This piece ties a closed servo motor to its machine and carries the shaft's front bearing. Measured rearward from the mounting face, on the shaft's axis: the machine has a bore for a 95 j6 pilot up to 3 mm high, and four M8 bolts on a 115 mm circle at 45 degrees, with 13 mm heads on the motor's side. A seal carrier enters from the front, its 70 mm flange lying from 8.5 to 13.5 and its M56 x 1.5 thread behind that; its nose ends at 24.5. A 52 mm bearing lies from 27 to 42, slides axially, carries 814 N and arrives from behind with the rotor. At 56 the shield meets a 115 mm square housing with a 100 mm bore. Four M6 screws on a 90 mm square come from there and reach 10 mm past the joint. A 4 mm dowel, pressed into the shield and standing 6 mm out of it, enters a 4.2 mm hole in the housing, 21 mm to the right of the axis and 52.5 mm below it, seen from the front. Winding ends come forward to 60, within 87 mm diameter. Coolant splashes it; 3,000 a year.

The piece needs a thick, sound hub inside a deep hollow, so it is gravity die-cast in A356, then turned and milled.

Behind the flange the corners are cut in to 47.7 mm from the axis. The bolt centres lie at 57.5, so a 13 mm head clears the neck by 3.3 mm. The bolt slots are 9 mm wide and open outward, so bolts can slide in from the side. Milled seats leave 8.5 mm of flange under the heads.

The 52 mm bore is open to the rear without a shoulder: the bearing slides in with the rotor and can move along. Pockets between eight 4 mm ribs lighten the hub and leave it tied to the outer wall.

At the rear a 6 mm spigot, 0.06 mm under the bore, carries an O-ring squeezed from 2 to 1.6 mm. The M6 holes are tapped 12 mm deep and end blind, so no water enters from the front.

CAD program (FreeCAD, mm):

```python
"""Front shield. z = 0 is the mounting face, negative toward the rear; y is up."""

import math
import FreeCAD as App
import Part
from FreeCAD import Vector

FRAME = 115
CORNER_R = 12
HOUSING_FRONT = -56
LEAD_IN = 0.5
DRAFT_IN = 2
CAST_R = 1.5
FRONT_REGISTER = 100
SPIGOT_L, SPIGOT_PLAY = 6, 0.06
CORD_GROOVE_W = 2.7
CORD_GROOVE_DEPTH = 1.6
CORD_AT = 2.8
TIE_PITCH = 90
TIE_TAP = 12
TIE_LEAD_IN_D = 8
DOWEL_AT = (21, -52.5)
DOWEL_PRESS = 3.98
DOWEL_PRESS_DEPTH = 8
PITCH = {3: 0.5, 4: 0.7, 6: 1}
FLANGE_T, FLANGE_CORNER = 9.5, 10
PILOT_D = 95
PILOT_H = 3
BOLT_CIRCLE, BOLT_SLOT = 115, 9
BOLT_SEAT_AT, BOLT_SEAT_D, BOLT_SEAT_H = -8.5, 17, 4
RECESS_D, RECESS_FLOOR = 87, -8.5
NECK_FLAT, NECK_END = 20, -30.5
RAMP_END, RAMP_R = -38.5, 38
STEP_CORNER, STEP_END, SCALLOP = 16.5, -46, 1.5
FRONT_ROOM_D, FRONT_HUB_END = 93, -44
POCKET_R, POCKET_FLOOR, POCKET_COUNT, RIB_T = (33, 43), -21, 8, 4
POCKET_CORNER_R = 3
CARRIER_D, CARRIER_T = 70, 5
CARRIER_THREAD = 56
CARRIER_THREAD_L = 10
CARRIER_RELIEF = 3
FRONT_BEARING = (25, 52, 15)

ORIGIN = Vector(0, 0, 0)
AXIS_Z = Vector(0, 0, 1)
CORNERS = (45, 135, 225, 315)


def tan(degrees):
    return math.tan(math.radians(degrees))


def polar(radius, degrees, z=0):
    angle = math.radians(degrees)
    return Vector(radius * math.cos(angle), radius * math.sin(angle), z)


def grid(dx, dy):
    return [(sx * dx / 2, sy * dy / 2) for sx, sy in ((1, 1), (-1, 1), (-1, -1), (1, -1))]


def across_corner(cut):
    """From the axis to a flat that cuts so much off each side of the frame's corner."""
    return (FRAME - cut) / math.sqrt(2)


def round_piece(points):
    """A round piece about the z axis, from (diameter, z) of its half section."""
    outline = [Vector(d / 2, 0, z) for d, z in points]
    face = Part.Face(Part.makePolygon(outline + outline[:1]))
    return face.revolve(ORIGIN, AXIS_Z, 360)


def drill_depth(size, thread_l):
    return thread_l + 3 * PITCH[size]


def blind_hole(d, depth, size=None, thread_l=0):
    """A drilled hole down from z = 0, with its point; tapped to a size over thread_l."""
    mouth = [(size, 0), (size, -thread_l), (d, -thread_l)] if size else [(d, 0)]
    return round_piece([(0, 0), *mouth, (d, -depth), (0, -depth - d / 2 / tan(70))])


def tapped_hole(size, thread_l):
    return blind_hole(size - PITCH[size], drill_depth(size, thread_l), size, thread_l)


def spigot_outline(register, face, way):
    """(diameter, z) from the joint face along a spigot with its O-ring groove to its end."""
    d, root = register - SPIGOT_PLAY, register - 2 * CORD_GROOVE_DEPTH
    near, far = CORD_AT - CORD_GROOVE_W / 2, CORD_AT + CORD_GROOVE_W / 2
    steps = [(d, 0), (d, near), (root, near), (root, far), (d, far), (d, SPIGOT_L - LEAD_IN), (d - 2 * LEAD_IN, SPIGOT_L)]
    return [(dia, face + way * z) for dia, z in steps]


def spigot(register, face, way):
    return round_piece([(0, face), *spigot_outline(register, face, way), (0, face + way * SPIGOT_L)])


def corner_scallops(step):
    """The floor of each corner step is hollow, from one side of the frame to the next."""
    radius = (STEP_CORNER ** 2 / 2 + SCALLOP ** 2) / (2 * SCALLOP)
    back = STEP_END - (radius - SCALLOP) * tan(DRAFT_IN)
    corner = STEP_END + SCALLOP * tan(DRAFT_IN)
    # the corner between wall and floor is rounded
    centre = Vector(radius - CAST_R, 0, corner + CAST_R / tan((90 + DRAFT_IN) / 2))
    wall, middle, foot = [
        centre + Vector(CAST_R * math.cos(math.radians(a)), 0, CAST_R * math.sin(math.radians(a)))
        for a in (0, (DRAFT_IN - 90) / 2, DRAFT_IN - 90)]
    sides = Part.makePolygon([foot, Vector(0, 0, back), Vector(0, 0, NECK_END), Vector(radius, 0, NECK_END), wall])
    outline = Part.Wire(sides.Edges + [Part.Arc(wall, middle, foot).toShape()])
    cutter = Part.Face(outline).revolve(ORIGIN, AXIS_Z, 360)
    cutter = cutter.translated(Vector(step - SCALLOP + radius, 0, 0))
    return [cutter.rotated(ORIGIN, AXIS_Z, a) for a in CORNERS]


def corner_relief(tip, neck, step):
    """What is cut off a corner of the frame, with the corner toward +x."""
    clear = FRAME
    points = [(step, RAMP_END), (step, STEP_END), (clear, STEP_END - (clear - step) * tan(DRAFT_IN)), (clear, PILOT_H),
              (tip, PILOT_H), (tip, -FLANGE_T), (neck, -FLANGE_T - (tip - neck) * tan(DRAFT_IN)), (neck, NECK_END)]
    points = [Vector(x, -FRAME / 2, z) for x, z in points]
    start, end = points[-1], points[0]
    chord = end - start
    sagitta = RAMP_R - math.sqrt(RAMP_R ** 2 - (chord.Length / 2) ** 2)
    middle = (start + end) * 0.5 + Vector(chord.z, 0, -chord.x) * (sagitta / chord.Length)
    ramp = Part.Arc(start, middle, end).toShape()
    relief = Part.Face(Part.Wire(Part.makePolygon(points).Edges + [ramp])).extrude(Vector(0, FRAME, 0))
    edges = []
    for e in relief.Edges:
        c = e.CenterOfMass
        if abs(c.y) < 0.01 and (c.x < neck + 1 or c.x < step + 1 and c.z < RAMP_END - 1):
            edges.append(e)
    return relief.makeFillet(CAST_R, edges)


def front_shield_outside():
    """Flange plate, octagonal neck and rear plate."""
    tip, neck, step = across_corner(FLANGE_CORNER), across_corner((FRAME - NECK_FLAT) / 2), across_corner(STEP_CORNER)
    block = Part.makeBox(FRAME, FRAME, -STEP_END - 1, Vector(-FRAME / 2, -FRAME / 2, STEP_END + 1))
    plate = Part.makeBox(FRAME, FRAME, RAMP_END - HOUSING_FRONT, Vector(-FRAME / 2, -FRAME / 2, HOUSING_FRONT))
    middle = (RAMP_END + HOUSING_FRONT) / 2
    plate = plate.makeFillet(CORNER_R, [e for e in plate.Edges if abs(e.CenterOfMass.z - middle) < 0.01])
    shield = block.fuse(plate).removeSplitter()
    relief = corner_relief(tip, neck, step)
    for corner in CORNERS:  # room for the mounting bolts
        shield = shield.cut(relief.rotated(ORIGIN, AXIS_Z, corner))
    return shield.cut(Part.makeCompound(corner_scallops(step))).removeSplitter()


def pocket_outline(inset, z):
    """Outline of the pocket on +x, drawn in by inset; the corners keep their centres."""
    rib = 180 / POCKET_COUNT
    corner = POCKET_CORNER_R - inset
    off_rib = RIB_T / 2 + POCKET_CORNER_R
    inner, outer = POCKET_R[0] + POCKET_CORNER_R, POCKET_R[1] - POCKET_CORNER_R
    a = rib - math.degrees(math.asin(off_rib / outer))
    b = rib - math.degrees(math.asin(off_rib / inner))
    across = rib + 90
    far, near = polar(outer, a, z), polar(inner, b, z)
    p = [far + polar(corner, angle) for angle in (a, (a + across) / 2, across)]
    p += [near + polar(corner, angle) for angle in (across, (across + b + 180) / 2, b + 180)]
    q = [Vector(v.x, -v.y, v.z) for v in p]
    curves = [Part.Arc(q[0], Vector(outer + corner, 0, z), p[0]),
              Part.Arc(p[0], p[1], p[2]),
              Part.LineSegment(p[2], p[3]),
              Part.Arc(p[3], p[4], p[5]),
              Part.Arc(p[5], Vector(inner - corner, 0, z), q[5]),
              Part.Arc(q[5], q[4], q[3]),
              Part.LineSegment(q[3], q[2]),
              Part.Arc(q[2], q[1], q[0])]
    return Part.Wire([c.toShape() for c in curves])


def front_shield_room():
    """The cored room behind the bearing hub, and the pockets between its ribs."""
    mouth = HOUSING_FRONT - SPIGOT_L
    depth = FRONT_HUB_END - mouth
    room = Part.makeCone(FRONT_ROOM_D / 2, FRONT_ROOM_D / 2 - depth * tan(DRAFT_IN), depth, Vector(0, 0, mouth))
    inset = (POCKET_FLOOR - FRONT_HUB_END) * tan(DRAFT_IN)
    pocket = Part.makeLoft([pocket_outline(0, FRONT_HUB_END), pocket_outline(inset, POCKET_FLOOR)], True, True)
    pocket = pocket.makeFillet(2, [e for e in pocket.Edges if e.CenterOfMass.z > POCKET_FLOOR - 0.01])
    pockets = [pocket.rotated(ORIGIN, AXIS_Z, i * 360 / POCKET_COUNT) for i in range(POCKET_COUNT)]
    return room.multiFuse(pockets).removeSplitter()


def front_shield_bore():
    """(diameter, z) of the recess, the carrier's seat and thread, and the bearing's seat."""
    seat = RECESS_FLOOR - CARRIER_T
    run_out = seat - CARRIER_THREAD_L - 1
    bore = FRONT_BEARING[1]
    return [(RECESS_D + 2 * LEAD_IN, PILOT_H), (RECESS_D, PILOT_H - LEAD_IN), (RECESS_D, RECESS_FLOOR),
            (CARRIER_D + 2 * LEAD_IN, RECESS_FLOOR), (CARRIER_D, RECESS_FLOOR - 2 * LEAD_IN), (CARRIER_D, seat),
            (CARRIER_THREAD, seat), (CARRIER_THREAD, run_out + CARRIER_RELIEF), (CARRIER_THREAD + LEAD_IN, run_out + CARRIER_RELIEF),
            (CARRIER_THREAD + LEAD_IN, run_out), (bore, run_out), (bore, FRONT_HUB_END + LEAD_IN), (bore + 2 * LEAD_IN, FRONT_HUB_END)]


def open_slots(width, top, depth):
    """Slots down from top, from the bolt circle out through the frame's corners."""
    r, near = width / 2, BOLT_CIRCLE / 2
    far = near + 2 * FLANGE_CORNER
    sides = Part.makePolygon([Vector(near, r, top), Vector(far, r, top), Vector(far, -r, top), Vector(near, -r, top)])
    end = Part.Arc(Vector(near, -r, top), Vector(near - r, 0, top), Vector(near, r, top)).toShape()
    slot = Part.Face(Part.Wire(sides.Edges + [end])).extrude(Vector(0, 0, -depth))
    return [slot.rotated(ORIGIN, AXIS_Z, a) for a in CORNERS]


shield = front_shield_outside()
pilot = round_piece([(0, 0), (PILOT_D, 0), (PILOT_D, PILOT_H - LEAD_IN), (PILOT_D - 2 * LEAD_IN, PILOT_H), (0, PILOT_H)])
shield = shield.fuse(pilot).removeSplitter()
shield = shield.fuse(spigot(FRONT_REGISTER, HOUSING_FRONT, -1)).removeSplitter()
shield = shield.cut(front_shield_room())
shield = shield.cut(round_piece([(0, PILOT_H), *front_shield_bore(), (0, FRONT_HUB_END)]))
for slot in open_slots(BOLT_SLOT, 0, FLANGE_T + 2):  # open slots for the mounting bolts
    shield = shield.cut(slot)
for seat in open_slots(BOLT_SEAT_D, BOLT_SEAT_AT, BOLT_SEAT_H):  # flat seats for their heads
    shield = shield.cut(seat)

turned = App.Rotation(Vector(1, 0, 0), 180)
tie_hole = tapped_hole(6, TIE_TAP)
for x, y in grid(TIE_PITCH, TIE_PITCH):
    at = Vector(x, y, HOUSING_FRONT)
    shield = shield.cut(tie_hole.transformed(App.Placement(at, turned).toMatrix()))
    shield = shield.cut(Part.makeCone(TIE_LEAD_IN_D / 2, 0, TIE_LEAD_IN_D / 2, at))
dowel_hole = blind_hole(DOWEL_PRESS, DOWEL_PRESS_DEPTH)
shield = shield.cut(dowel_hole.transformed(App.Placement(Vector(*DOWEL_AT, HOUSING_FRONT), turned).toMatrix()))

result = shield.removeSplitter()
Part.show(result)
```
